- Job: closes and insulates an end of a hot reactor core. Each reactor has a cap at its foot, between core and steel tray, and one on top.
- Datum: centre of the core's end face.
- Core: 40 across, aluminium, with M3 threads at (0, ±12) in both ends. A heater 8 across sits in a bore at (0, 0), a sensor at (10, 0), a fuse at (-10, 0). Their leads leave at the top, and the heater must not creep out.
- Coil: a 1.6 capillary is wound on the core and leaves at the top through the gap outside the core, at (±22, 0).
- Insulating sleeve: 49 inside, 64 outside, as long as the core; the caps hold it in place.
- Surroundings: a square guard, 76 inside.
- Core at 180 °C in use; a fuse opens at 216 °C.
- 300 a year.

The cap touches metal at 180 °C and must survive 216 °C in a fault. PTFE stands 260 °C and conducts poorly, so it is both clamp and insulation. It is milled from a sawn block, all holes from one side.

The disc is 64 across, flush with the sleeve it holds. At 8 thick, conduction over the core's end is 0.25 x 0.00126 / 0.008 = 0.04 W/K, about 6 W with the core 150 K above its surroundings. At the foot the two steel screws bridge the cap and can add 2 x 50 x 0.000005 / 0.008 = 0.06 W/K, another 9 W, so that end may lose 15 W. The 80 W heater can make that good.

Two 3.4 holes take the screws and two more let the capillary out. Three 5 mm holes lie over the core's bores: wide enough for leads, too small for the 8 mm heater, which is therefore trapped.

The lower end needs only the screw holes. Using the same pattern there costs no heat, as the tray closes the spare holes and still air conducts less than PTFE. It leaves one part to stock, and no wrong way to fit it.

PTFE creeps under load, and faster when hot. A bare 5.5 screw head bears on only 15 mm² of the top cap, where 100 N is already 7 MPa: it sinks in, and the screw works slack. Each of the reactor's four screws therefore has a stainless wave spring washer under the head, 0.5 thick and at least 1.2 high when free. On the top cap a plain washer 9 across and 0.8 thick lies below it and spreads 100 N over 54 mm², under 2 MPa. Between 20 and 180 °C the cap thickens by about 8 x 160 x 0.00014 = 0.18 mm, which would press a nearly flat spring solid. So each screw is tightened until its spring is flat, then turned back half a turn, which leaves 0.25 mm. With the washers, M3 x 16 screws still reach 5.7 into the core at the foot, through the 1.5 tray, and 6.4 at the top. That makes four spring washers and two plain ones for each reactor. The model and its parts list still lack all these washers; they must be added before the reactor is built.

CAD program (CadQuery, mm):

```python
"""Reactor cap."""

import cadquery as cq

M3_FREE = 3.4
CAP_D = 64
CAP_T = 8
CORE_SCREWS, COIL_EXITS = [(0, -12), (0, 12)], [(-22, 0), (22, 0)]
CORE_BORES = [(0, 8, 60), (10, 3, 30), (-10, 4, 20)]  # x, diameter and length of heater, sensor and fuse

result = (
    cq.Workplane("XY")
    .circle(CAP_D / 2)
    .extrude(CAP_T)
    .faces(">Z")
    .workplane(origin=(0, 0, CAP_T))
    .pushPoints(CORE_SCREWS + COIL_EXITS)
    .hole(M3_FREE)  # PTFE creeps: each screw has a spring washer, on the top cap over a plain one 9 across
    .faces(">Z")
    .workplane(origin=(0, 0, CAP_T))
    .pushPoints([(x, 0) for x, *_ in CORE_BORES])
    .hole(5)
)
```
